- Pulls a tool-clamping cone back with 2.4 kN inside a shaft turning at 42,000 rpm. It slides 6 mm in all and leads 50 bar cutting fluid to the tool.
- z from its front end.
- Cone: M8 × 1 thread to z 11, then a smooth 8.2 mm bore to z 18, where no fluid may escape.
- Guide collar: M9 × 0.75, z 20 to 38. It takes cleaning air out of the bar at z 25.5.
- Shaft bore 11 mm, z 40.5 to 159, then a guide of 10.19 mm to z 171.
- Disc springs, bore 10.2 mm, rub along it from z 171 to 290.5.
- Nut: 10.3 mm bore with an O-ring to z 306.5, then M8 × 1 to z 328.5. While it is tightened, only the bar's rear end can be reached, through a 7 mm hole.
- 300 yearly.

Strength and wear want different things here. The 42CrMo4 bar is turned and ground to 10.15 mm, and induction-hardened only where the discs rub. The 0.05 mm play keeps the discs centred.

A 3 mm bore carries the fluid. The weakest sections are the 6.6 mm thread reliefs and seal groove: 2,400 N / 27.14 mm² = 88.4 MPa, so the bar has ample reserve. The bore is over 100 diameters deep, which makes it the slow step.

An O-ring groove at z 15 seals inside the cone's smooth mouth. Two 2 mm cross holes in a 3 mm groove at z 25.5 feed the collar at any angle of its thread.

The bar is 326.5 mm long and ends in an M8 × 1 thread with a 4 mm hexagon socket, 5 mm deep. A key through the nut holds it there during tightening.

The part in CadQuery (millimetres):

```python
"""Drawbar."""

from math import cos, radians

import cadquery as cq

EDGE = 0.4  # chamfer on turned edges
BAR_D = 10.15
BAR_THREAD = 8
BAR_BORE = 3
BAR_KEY, BAR_KEY_DEEP = 4, 5  # a hexagon key holds the drawbar while its nut is tightened
X_BAR, X_GUIDE, GUIDE_L, X_BAR_SHOULDER, X_BAR_END = 11.5, 31.5, 18, 318, 338
TIP_L, LAND_D, CONE_MOUTH, GUIDE_THREAD = 10, 8.1, 8.2, 9
CONE_SEAL = (15, 1.5, CONE_MOUTH - 1.6)  # keeps the coolant from passing the cone's thread
AIR_PORT = 5.5
AIR_PORT_W = 3
AIR_HOLE = 2
BAR_PORT = X_GUIDE + AIR_PORT - X_BAR

guide = X_GUIDE - X_BAR
guide_end = guide + GUIDE_L
shoulder = X_BAR_SHOULDER - X_BAR
end = X_BAR_END - X_BAR

# (radius, z) up the stepped outside and back down the bore
profile = [
    (BAR_THREAD / 2 - 0.7, 0),
    (BAR_THREAD / 2, 0.7),
    (BAR_THREAD / 2, TIP_L),
    (LAND_D / 2, TIP_L + 2),
    (LAND_D / 2, guide),
    (GUIDE_THREAD / 2, guide + (GUIDE_THREAD - LAND_D) / 2),
    (GUIDE_THREAD / 2, guide_end),
    (BAR_D / 2, guide_end),
    (BAR_D / 2, shoulder - EDGE),
    (BAR_D / 2 - EDGE, shoulder),
    (BAR_THREAD / 2, shoulder),
    (BAR_THREAD / 2, end - 0.7),
    (BAR_THREAD / 2 - 0.7, end),
    (BAR_KEY / 2, end),
    (BAR_KEY / 2, end - BAR_KEY_DEEP - 1),
    (BAR_BORE / 2, end - BAR_KEY_DEEP - 1),
    (BAR_BORE / 2, 0),
]

# middle, width and floor diameter of each groove
grooves = [
    (TIP_L + 1, 2, BAR_THREAD - 1.4),
    CONE_SEAL,
    (guide - 1, 2, GUIDE_THREAD - 1.1),
    (guide_end - 1, 2, GUIDE_THREAD - 1.1),
    (BAR_PORT, AIR_PORT_W, GUIDE_THREAD - 1.1),
    (shoulder + 1, 2, BAR_THREAD - 1.4),
]

drawbar = cq.Workplane("XZ").polyline(profile).close().revolve(360, (0, 0), (0, 1))

for z, width, d in grooves:
    drawbar = drawbar.cut(
        cq.Workplane("XY", origin=(0, 0, z - width / 2)).circle(BAR_D).circle(d / 2).extrude(width)
    )

# air holes from both sides of the port groove into the bore
drawbar = drawbar.cut(
    cq.Workplane("YZ", origin=(0, 0, BAR_PORT)).circle(AIR_HOLE / 2).extrude(GUIDE_THREAD / 2, both=True)
)

# hexagon socket, with flats facing +x and -x
key = (
    cq.Workplane("XY")
    .transformed(offset=(0, 0, end - BAR_KEY_DEEP), rotate=(0, 0, 30))
    .polygon(6, BAR_KEY / cos(radians(30)))
    .extrude(BAR_KEY_DEEP)
)

result = drawbar.cut(key)
```
